Of all the gears on 2 mm pins in a toy turret drive, this one carries the most: when a child forces the turret, the last wheel loads it with 13 N. That wheel is nylon, with 45 teeth of module 0.5 shifted by −0.3, and lies 14.25 mm away at heights 1.7 to 4.7 mm over the pin's 3.6 mm collar, under a rim of 11.9 mm radius that reaches up to 5.4 mm; the driver is an 18-tooth nylon pinion of module 0.5, 12.75 mm away at −0.9 to 1.7 mm, whose own wheel, 7.6 mm in radius, starts at 1.7 mm. The floor lies at −1.4 mm, the boss below the collar is 4.2 mm across, the cover's boss ends at 10.4 mm, speed is 75 rpm in grease, and 100,000 a year are built.

The centres give 33 teeth to the wheel and 12 to the pinion. Twelve teeth are undercut unless shifted by 0.298, so they get +0.3, which also thickens their roots.

The pinion stops 0.8 mm under the last wheel's rim and shares 2.2 mm of face with its teeth. At 13.3 N and a form factor of 0.245, the root sees 13.3 / (2.2 × 0.5 × 0.245) = 49 MPa at most. Acetal bears about 65, and it slides well on both nylon neighbours.

The wheel lies lowest, 1.8 mm thick, with a recess that drops it round collar and boss. A hub 3.9 mm across carries the bore on to 10.1 mm, so the wheel rocks by less than 0.2 mm at its tips. It passes the big rim by 14.25 − 11.9 − 1.95 = 0.4 mm.

The mould parts at the wheel's underside. Three pin gates sit there in wells, on a face that runs free over the floor.

CAD program (CadQuery, mm):

```python
"""Third gear, upright on its pin's axis; z = 0 is the split of the case, 5.4 mm over the top of the pin's collar."""

import math
import cadquery as cq


def polar(centre, radius, angle):
    return (centre[0] + radius * math.cos(math.radians(angle)), centre[1] + radius * math.sin(math.radians(angle)))


MODULE = 0.5
PRESSURE_ANGLE = 20
THINNING = 0.05  # off each tooth: 0.1 of backlash in a mesh
SHIFT = 0.3  # plus on this pinion, minus on the last wheel, which it drives; the 33-tooth wheel has none
THIRD_WHEEL_TEETH, THIRD_PINION_TEETH = 33, 12
HALF = 8  # height of each half of the case, from the split
PLATE = 1.2
INSIDE = HALF - PLATE
DRAFT, FINE_DRAFT = 1, 0.6
BORE_LEAD_IN = 0.2
PIN_D = 2
RUN = 0.2
GAP = 0.8  # between wheels that pass over each other: 0.3 of end float, about 0.4 of rocking on the pins, and the rest for the moulds
FACE = 1.8
LOW = -INSIDE + 0.5
THIRD_WHEEL_Z = (LOW, LOW + FACE)
SECOND_WHEEL_Z = (THIRD_WHEEL_Z[1] + GAP, THIRD_WHEEL_Z[1] + GAP + FACE)
SHROUD_T = 0.7
CLUTCH_TEETH_Z = (SECOND_WHEEL_Z[0], -SHROUD_T)
THIRD_PINION_Z = (THIRD_WHEEL_Z[1], CLUTCH_TEETH_Z[1] - GAP)
HUB_FOOT = -5.3
HUB_TOP = 4.8
HUB_RECESS_R = 2.5
THIRD_HUB_D = 3.9
RECESS_R = 0.3  # in the corners of recesses and pockets
GATE_D, WELL_D, WELL_DEPTH, PIP_H = 0.6, 1.5, 0.3, 0.2
THIRD_GATES = (3.8, 3, 0, LOW, -1)


def turned(profile, at=(0, 0)):
    """A solid of revolution about an upright axis, from (radius, height) corners."""
    return cq.Workplane("XZ").polyline(profile).close().revolve(360, (0, 0), (0, 1)).translate((*at, 0))


def taper(length, angle=DRAFT):
    return abs(length) * math.tan(math.radians(angle))


def pillar(at, d, start, end, angle=DRAFT):
    """A round boss or core pin, d across at height start and narrowing toward end."""
    return turned([(0, start), (d / 2, start), (d / 2 - taper(end - start, angle), end), (0, end)], at)


def recess(radius, start, end):
    """A round recess that narrows from its mouth at start up to a floor with rounded corners."""
    return pillar((0, 0), 2 * radius, start, end).faces(">Z").edges().fillet(RECESS_R)


def root_radius(teeth, shift=0.0, module=MODULE):
    return module * (teeth / 2 - 1.25 + shift)


def gear_outline(teeth, shift=0.0, module=MODULE, thinning=THINNING):
    """Involute teeth with full round roots; one tooth points along +x."""
    angle = math.radians(PRESSURE_ANGLE)
    pitch = module * teeth / 2
    base, tip = pitch * math.cos(angle), pitch + module * (1 + shift)
    foot = max(base, pitch + module * (shift - 0.9))
    thickness = module * (math.pi / 2 + 2 * shift * math.tan(angle)) - thinning

    def flank(radius, side, middle):
        roll = math.acos(base / radius)
        half = thickness / (2 * pitch) + math.tan(angle) - angle - math.tan(roll) + roll
        return polar((0, 0), radius, middle + side * math.degrees(half))

    step, halfway = 360 / teeth, (foot + tip) / 2
    outline = cq.Workplane("XY").moveTo(*flank(foot, -1, 0))
    for k in range(teeth):
        middle = k * step
        outline = (
            outline.threePointArc(flank(halfway, -1, middle), flank(tip, -1, middle))
            .lineTo(*flank(tip, 1, middle))
            .threePointArc(flank(halfway, 1, middle), flank(foot, 1, middle))
            .threePointArc(
                polar((0, 0), root_radius(teeth, shift, module), middle + step / 2),
                flank(foot, -1, middle + step),
            )
        )
    return outline.close()


def toothed(heights, teeth, shift=0.0, module=MODULE, thinning=THINNING):
    wheel = gear_outline(teeth, shift, module, thinning).extrude(heights[1] - heights[0])
    return wheel.translate((0, 0, heights[0]))


def running_bore(d, foot, top):
    """A gear's bore; the lead-in at its foot finds the pin."""
    radius = (d + RUN) / 2
    return turned([(0, foot), (radius + BORE_LEAD_IN, foot), (radius, foot + BORE_LEAD_IN), (radius, top), (0, top)])


def gate_places(gates):
    radius, count, first = gates[:3]
    return [polar((0, 0), radius, first + k * 360 / count) for k in range(count)]


def gate_wells(gates):
    """The wells of a gear's pin gates, each round the pip that its gate leaves."""
    face, way = gates[3:]
    floor, pip = face - way * WELL_DEPTH, face - way * (WELL_DEPTH - PIP_H)
    profile = [(0, face), (WELL_D / 2, face), (WELL_D / 2 - WELL_DEPTH / 2, floor), (GATE_D / 2 + PIP_H / 2, floor), (GATE_D / 2, pip), (0, pip)]
    return [turned(profile, at) for at in gate_places(gates)]


gear = (
    toothed(THIRD_WHEEL_Z, THIRD_WHEEL_TEETH)
    .cut(recess(HUB_RECESS_R, LOW, HUB_FOOT))
    .union(toothed(THIRD_PINION_Z, THIRD_PINION_TEETH, SHIFT))
    .union(pillar((0, 0), THIRD_HUB_D, THIRD_PINION_Z[1], HUB_TOP, FINE_DRAFT))
    .cut(running_bore(PIN_D, HUB_FOOT, HUB_TOP))
)
for well in gate_wells(THIRD_GATES):
    gear = gear.cut(well)

result = gear
```
